This gear takes the drive from a servo motor's pinion (11 teeth, module 0.4, profile shift +0.4, 3 mm wide, 13 mm away) and slows it 54:11, turning at up to 2,800 rpm. It is pressed on a hardened, knurled spigot, 4.54 mm across and 1.9 mm long, which must stand 0.1 mm out below as the thrust face, and it passes 0.18 N m to it at stall. Another wheel turns 2.3 mm above that thrust face and overlaps it, so the whole gear has to stay under that height. The output gear's hub turns lower still, 2.1 mm above the thrust face, over all that lies more than 6.9 mm from this gear's axis. Yearly need: 20,000.

With 54 teeth and a shift of -0.4 the centre distance stays at the standard 13 mm, and the wheel is 22.1 mm across. The teeth carry less than 20 N, so a 1.5 mm face in C360 brass is ample. Brass also lets the hard knurl bite: the bore is 4.5 mm, 0.04 mm under the spigot.

At stall the knurl has to hold 0.18 N m / 2.25 mm = 80 N round the bore. To give it more length I raise a 12 mm hub 0.3 mm above the teeth. The hub is then 1.8 mm thick, which leaves the spigot its 0.1 mm below and keeps 0.4 mm from the wheel overhead. The output gear's hub passes 0.9 mm outside it and 0.5 mm above the teeth.

It is turned and reamed from bar in one piece and then hobbed. Both ends of the bore have a lead-in, and the rim is chamfered 0.15 mm.

The model, in CadQuery:

```python
"""First wheel, hub upward; z = 0 is its lower face, 0.1 mm above the spigot's thrust face."""

import math
import cadquery as cq

LEAD_IN = 0.3  # chamfer at seats and pilots


class Teeth:
    def __init__(self, module, count, shift, backlash):
        self.module = module
        self.count = count
        self.shift = shift
        self.backlash = backlash

    @property
    def tip_d(self):
        return self.module * (self.count + 2 + 2 * self.shift)

    @property
    def root_d(self):
        return self.module * (self.count - 2.5 + 2 * self.shift)


FREE_MESH = (0.025, 0.06)


def stage(module, pinion, wheel, shift, backlash):
    """Pinion and wheel; the wheel gives up the shift that the pinion gains, so the centre distance is standard."""
    return Teeth(module, pinion, shift, backlash[0]), Teeth(module, wheel, -shift, backlash[1])


_, WHEEL_1 = stage(0.4, 11, 54, 0.4, FREE_MESH)
PRESSURE_ANGLE, TOOTH_CHAMFER = 20, 0.15
SMALL_SPIGOT = 4.5
WHEEL_1_W, WHEEL_1_H, WHEEL_1_HUB = 1.5, 1.8, 12


def turned(profile):
    """The solid of a half section, given as (diameter, z) corners."""
    return (
        cq.Workplane("XZ")
        .polyline([(d / 2, z) for d, z in profile])
        .close()
        .revolve(360, (0, 0, 0), (0, 1, 0))
    )


def tooth_gaps(teeth, width):
    """The involute gaps of a spur gear that has a tooth on +x."""
    pressure = math.radians(PRESSURE_ANGLE)
    pitch_r, root_r, out_r = teeth.module * teeth.count / 2, teeth.root_d / 2, teeth.tip_d / 2 + 0.02
    base_r = pitch_r * math.cos(pressure)
    thickness = teeth.module * (math.pi / 2 + 2 * teeth.shift * math.tan(pressure)) - teeth.backlash

    def flank(r, side):
        roll = math.acos(min(base_r / r, 1))
        half_tooth = thickness / 2 / pitch_r + math.tan(pressure) - pressure - math.tan(roll) + roll
        angle = side * (math.pi / teeth.count - half_tooth)
        return r * math.cos(angle), r * math.sin(angle)

    radii = [root_r + (out_r - root_r) * k / 6 for k in range(7)]
    lower = [flank(r, -1) for r in radii]
    upper = [flank(r, 1) for r in reversed(radii)]
    gap = (
        cq.Workplane("XY")
        .moveTo(*lower[0])
        .spline(lower[1:], includeCurrent=True)
        .lineTo(out_r + teeth.module, 0)
        .lineTo(*upper[0])
        .spline(upper[1:], includeCurrent=True)
        .close()
        .extrude(width)
        .val()
    )
    return (
        cq.Workplane("XY")
        .polarArray(0, 180 / teeth.count, 360, teeth.count)
        .eachpoint(lambda loc: gap.moved(loc))
    )


def rim(teeth, z0, z1):
    """The chamfered outside of a toothed rim, from below upward."""
    d, c = teeth.tip_d, TOOTH_CHAMFER
    return [(d - 2 * c, z0), (d, z0 + c), (d, z1 - c), (d - 2 * c, z1)]


def bore(d, z0, z1, c=LEAD_IN):
    """A bore with a lead-in at each end, from above downward."""
    return [(d + 2 * c, z1), (d, z1 - c), (d, z0 + c), (d + 2 * c, z0)]


def first_wheel_profile():
    return [*rim(WHEEL_1, 0, WHEEL_1_W), (WHEEL_1_HUB, WHEEL_1_W), (WHEEL_1_HUB, WHEEL_1_H), *bore(SMALL_SPIGOT, 0, WHEEL_1_H)]


result = turned(first_wheel_profile()).cut(tooth_gaps(WHEEL_1, WHEEL_1_W))
```
